- Closes the service opening in the floor of a robot's shoulder, above its cables and base joint.
- Datum: the floor's top face. The opening is 82 across, in a round recess of 99 diameter, 2.8 deep.
- Six M3 threads lie on a 91 circle in the recess.
- A flat rubber gasket under the plate is 0.8 thick when squeezed.
- The upper arm swings about 20 above the floor.
- It carries no load but the gasket's pressure. Coolant and polishing dust fall on it.
- It comes off for service; 600 a year.

The recess leaves 2.8 − 0.8 = 2 mm above the gasket, so a 2 mm sheet ends level with the floor and coolant has no rim to stand behind. Only the screw heads stand up, by 3 mm, far below the arm.

A plain disc needs no forming. It is laser-cut from 5052 aluminium, which resists coolant, and painted.

The disc is 98 across, with 0.5 mm of play all round in the recess. Six 3.4 holes on the 91 circle lie 45.5 mm apart, which keeps the thin sheet pressed down between screws. They leave 1.8 mm of metal to the edge, enough for a plate that only squeezes rubber.

CAD program (build123d, mm):

```python
"""Access plate. z = 0 is its underside, on the gasket, 2 below the floor's top face."""

import math
from build123d import *

UP = (0, 0, 1)
RIGHT = (1, 0, 0)
REAR = (0, 1, 0)
CLEAR = {3: 3.4, 4: 4.5, 5: 5.5, 6: 6.6}
SHEET = 2
ACCESS_PLATE_D = 98
ACCESS_RING = (91, 6, 3)


def frame(at, way, turn=0):
    """A place whose z points along way."""
    return Plane(at, x_dir=REAR if way[0] else RIGHT, z_dir=way).location * Rot(0, 0, turn)


def polar(r, angle):
    return r * math.cos(math.radians(angle)), r * math.sin(math.radians(angle))


def bolt_ring(ring, at=(0, 0, 0), way=UP):
    """The points of a bolt ring, half a pitch off the frame's x axis."""
    return [tuple((frame(at, way) * Pos(polar(ring[0] / 2, (k + 0.5) * 360 / ring[1]))).position) for k in range(ring[1])]


def disc(d):
    return Face(Wire.make_circle(d / 2))


face = disc(ACCESS_PLATE_D)
thick = SHEET
holes = {CLEAR[3]: bolt_ring(ACCESS_RING)}
window = None

with BuildPart() as plate:
    with BuildSketch():
        add(face)
        if window:
            add(window, mode=Mode.SUBTRACT)
        for d, points in holes.items():
            with Locations(*(point[:2] for point in points)):
                Circle(d / 2, mode=Mode.SUBTRACT)
    extrude(amount=thick)

result = plate.part
```
